Design the junction piece that carries current round the corner of a 25 kV class surge arrester.
- The plug axis and the column axis cross at 90 degrees; that crossing is the datum.
- On the plug axis: a probe with a 3/8-16 UNC thread, 15 mm long. Its 12.7 mm shoulder seats 12 mm in front of the datum, tightened to 10 N m.
- On the column axis: an M12 spigot, 17 mm long. Its face seats 33 mm below the datum, tightened to 20 N m. Meanwhile a bar screwed into the probe's thread holds the piece, so the rubber needn't take this torque.
- Conducting rubber is moulded round the piece and must hold it against 15 N m about the column axis. The rubber must not get into the threads.
- Room: 36 mm across the column axis and up to 15 mm above the datum.
- Current: 10 kA for 0.17 s.
- Yearly need: 20,000.

Drawn hexagon bar solves two things at once. Its flats key the lug in the rubber, and one of them, 12 mm from the axis, is a ready seat for the probe. So the lug is sawn from 24 mm copper bar, turned and tapped, then tinned for its contacts.

The hexagon is 30 mm long; below it a 22 mm neck, 14 mm long, ends in the column's seat. Round the M12 thread the neck still has about 267 mm² of copper, ample for 10 kA.

Both holes are blind, so a screw in each mouth keeps the rubber out during moulding. In each, the thread runs 3 mm past its screw and the drill 3 mm further, so neither screw bottoms before its shoulder seats. The probe's hole stops 3 mm short of the far flat, and the column's hole ends about 5 mm below the probe's thread. The floor of the probe's hole must be cut flat, as drawn, with a flat-bottomed drill: the point of a common 118° drill would run on by 2.4 mm and leave only 0.6 mm of copper. The column's hole can have such a point: it is 3.1 mm long there and leaves about 2 mm below the probe's thread.

The model, in FreeCAD:

```python
"""Probe lug."""

import math

import FreeCAD as App
import Part
from FreeCAD import Vector

LUG_FLATS = 24
LUG_TOP = 11
LUG_BOTTOM = -33
LUG_NECK_D = 22
LUG_NECK_L = 14
LUG_TAP_DRILL, TAP_PAST, DRILL_PAST = 8, 3, 3  # in each blind hole the thread runs past the screw, and the drill past the thread
THREAD_D = 9.525
THREAD_L = 15
SEAT_X = -LUG_FLATS / 2
CHAMFER = 0.5
SPIGOT_D = 12
SPIGOT_DRILL = 10.2
SPIGOT_L = 17


def rod(d, z0, z1):
    return Part.makeCylinder(d / 2, z1 - z0, Vector(0, 0, z0))


def blind_thread(d, drill, screw_l):
    """The room of a tapped hole, from z = 0 down, for a screw that goes in by screw_l."""
    thread = rod(d, -screw_l - TAP_PAST, 0)
    return thread.fuse(rod(drill, -screw_l - TAP_PAST - DRILL_PAST, 0)).removeSplitter()


def lug_blank():
    corner_r = LUG_FLATS / 2 / math.cos(math.radians(30))
    angles = [math.radians(30 + 60 * i) for i in range(7)]
    points = [Vector(corner_r * math.cos(a), corner_r * math.sin(a), LUG_TOP) for a in angles]
    points[-1] = points[0]
    hexagon = Part.Face(Part.makePolygon(points))
    head = hexagon.extrude(Vector(0, 0, LUG_BOTTOM + LUG_NECK_L - LUG_TOP))

    neck = rod(LUG_NECK_D, LUG_BOTTOM, LUG_BOTTOM + LUG_NECK_L)
    rim = [e for e in neck.Edges if abs(e.CenterOfMass.z - LUG_BOTTOM) < 1e-6]
    neck = neck.makeChamfer(CHAMFER, rim)
    return head.fuse(neck).removeSplitter()


seat_hole = blind_thread(THREAD_D, LUG_TAP_DRILL, THREAD_L)
seat_hole.Placement = App.Placement(Vector(SEAT_X, 0, 0), App.Rotation(Vector(0, 1, 0), -90))

spigot_hole = blind_thread(SPIGOT_D, SPIGOT_DRILL, SPIGOT_L)
spigot_hole.Placement = App.Placement(Vector(0, 0, LUG_BOTTOM), App.Rotation(Vector(1, 0, 0), 180))

result = lug_blank().cut(seat_hole).cut(spigot_hole).removeSplitter()
Part.show(result)
```
